In each rotor drive of a small quadcopter, a motor turns a parallel rotor shaft through gears, and this part sets their distance: 12.6 mm. With z = 0 on the rotor axis at the body's seam, the motor is an 8 × 20 mm can with its shaft down and its lower face at z −8.9. The 1.47 mm rotor shaft runs in two bought oiled bushes, 1.5 × 4 × 2 mm, which should stand far apart between a gear hub at z −9.2 and a sleeve at z 5.7. The body's lower shell has posts at z −2.5, 6.8 mm either side of the rotor axis, square to the line between the axes. Through them 1.7 mm screws rise into bosses of the upper shell, which end at z −1.3. Below the posts lies a deck, z −7.8 to −8.7, with holes of 5.8 mm at the rotor and 10.2 mm at the motor. The rotor lifts 0.52 N and takes 6.8 mN·m; the motor sheds up to 2.2 W. The yearly need is 400,000.

Both axes sit in one moulding, so one tool fixes the 12.6 mm. Acetal suits it because it bears the bushes' oil and does not swell in damp air.

A 1.2 mm plate rests on the posts with two ears, and two tubes run through it. The rotor tube holds a bush in each end, pressed 0.08 mm tight and 0.2 mm proud, which puts their middles 12.4 mm apart. Between them the bore is narrower, which gives each bush a shoulder and still clears the shaft.

A plain bore would grip the motor can too hard or too loosely as mouldings vary. Instead, three ribs 1.6 mm wide stand 0.09 mm tight on the can's diameter, and the tube between them clears it and can spring. A lip with a 5.6 mm hole supports the can's lower face and lets the pinion through. Ribs 0.9 mm thick tie the tubes together against the gears' push. Everything draws along the axes; one pin forms the whole motor seat.

CAD program (CadQuery, mm):

```python
"""Motor carrier. Holds motor and bushes side by side, in acetal, which bears the bushes' oil and does not swell; its ears are clamped between the shells"""

import math
import cadquery as cq

WALL, RIB, DRAFT = 0.9, 0.9, 0.6
DECK = -7.8
CLEAR = 1.9
POD_SCREW_Y = 6.8
MODULE = 0.4
PINION_TEETH = 9
GEAR_TEETH = 54
MOTOR_X = -MODULE * (PINION_TEETH + GEAR_TEETH) / 2
MOTOR_D = 8
MOTOR_FACE = -8.9
BUSH_D = 4
BUSH_L = 2
BUSH_PROUD = 0.2
PLATE_Z, PLATE_T, EAR_D = -2.5, 1.2, 4.8
SHAFT_TUBE_D, SHAFT_TUBE_BORE, SHAFT_TUBE_TOP = 5.6, 3.4, 5.3
MOTOR_TUBE_D, MOTOR_TUBE_TOP, MOTOR_LIP, MOTOR_LIP_HOLE = 10, 1.5, 0.9, 5.6
MOTOR_RIBS, MOTOR_RIB_W, MOTOR_GRIP, MOTOR_RELIEF = 3, 1.6, 0.09, 0.12      # ribs grip the can, tight on its diameter; between them the tube stands clear and springs


def slope(degrees):
    return math.tan(math.radians(degrees))


def post(d, root, tip, at=(0, 0), draft=DRAFT):
    """An upright boss or core pin: d across at its tip, wider toward its root by the draft."""
    h = abs(tip - root)
    plane = cq.Plane(origin=(*at, root), xDir=(0.6, 0.8, 0), normal=(0, 0, tip - root))
    return cq.Solid.makeCone(d / 2 + h * slope(draft), d / 2, h).moved(cq.Location(plane))


def rib(x0, x1, y0, y1, root, tip, draft=0.5):
    """An upright rib or pad: that size at its tip, wider toward its root by the draft."""
    e = abs(tip - root) * slope(draft)
    return (
        cq.Workplane("XY", origin=((x0 + x1) / 2, (y0 + y1) / 2, root))
        .rect(x1 - x0 + 2 * e, y1 - y0 + 2 * e)
        .workplane(offset=tip - root)
        .rect(x1 - x0, y1 - y0)
        .loft(ruled=True)
    )


def turned(corners):
    """A ring or disc about z through (r, z) corners."""
    return cq.Workplane("XZ").polyline(corners).close().revolve(360, (0, 0, 0), (0, 1, 0))


low = DECK - WALL

plate = cq.Workplane("XY", origin=(0, 0, PLATE_Z))
body = (
    plate.slot2D(2 * POD_SCREW_Y + EAR_D, EAR_D, 90).extrude(PLATE_T)
    .union(plate.circle(SHAFT_TUBE_D / 2 + 0.6).extrude(PLATE_T))
    .union(plate.center(MOTOR_X / 2, 0).rect(-MOTOR_X, EAR_D).extrude(PLATE_T))
    .faces(">Z").workplane(origin=(0, 0, 0))
    .pushPoints([(0, POD_SCREW_Y), (0, -POD_SCREW_Y)])
    .hole(CLEAR)
)

for tip in (low, SHAFT_TUBE_TOP):
    body = body.union(post(SHAFT_TUBE_D, PLATE_Z, tip))
for tip in (MOTOR_FACE - MOTOR_LIP, MOTOR_TUBE_TOP):
    body = body.union(post(MOTOR_TUBE_D - 0.1, PLATE_Z, tip, (MOTOR_X, 0)))
for tip in (DECK + 0.1, MOTOR_TUBE_TOP - 0.5):
    body = body.union(rib(MOTOR_X, 0, -RIB / 2, RIB / 2, PLATE_Z, tip))

seat, grip, lead = BUSH_L - BUSH_PROUD, 0.04, 0.3
r, bore = BUSH_D / 2 - grip, SHAFT_TUBE_BORE / 2
body = body.cut(turned([
    (0, low), (r + lead, low), (r, low + lead), (r, low + seat), (bore, low + seat), (bore - 0.1, PLATE_Z), (bore, SHAFT_TUBE_TOP - seat),
    (r, SHAFT_TUBE_TOP - seat), (r, SHAFT_TUBE_TOP - lead), (r + lead, SHAFT_TUBE_TOP), (0, SHAFT_TUBE_TOP),
]))

r, free = (MOTOR_D - MOTOR_GRIP) / 2, (MOTOR_D + MOTOR_RELIEF) / 2
grip_ribs = (
    cq.Workplane("XY", origin=(0, 0, MOTOR_FACE))
    .polarArray(r - 0.5, 180, 360, MOTOR_RIBS)
    .box(MOTOR_D - r + 0.5, MOTOR_RIB_W, MOTOR_TUBE_TOP - MOTOR_FACE, centered=(False, True, False))
)
motor_seat = (
    turned([(0, MOTOR_FACE), (free, MOTOR_FACE), (free + 0.09, MOTOR_TUBE_TOP), (0, MOTOR_TUBE_TOP)])
    .cut(grip_ribs)
    .union(turned([
        (0, MOTOR_FACE - 2), (MOTOR_LIP_HOLE / 2, MOTOR_FACE - 2), (MOTOR_LIP_HOLE / 2, MOTOR_FACE), (r, MOTOR_FACE),
        (r, MOTOR_TUBE_TOP - 1), (r + lead, MOTOR_TUBE_TOP), (0, MOTOR_TUBE_TOP),
    ]))
)

result = body.cut(motor_seat.translate((MOTOR_X, 0, 0)))
```
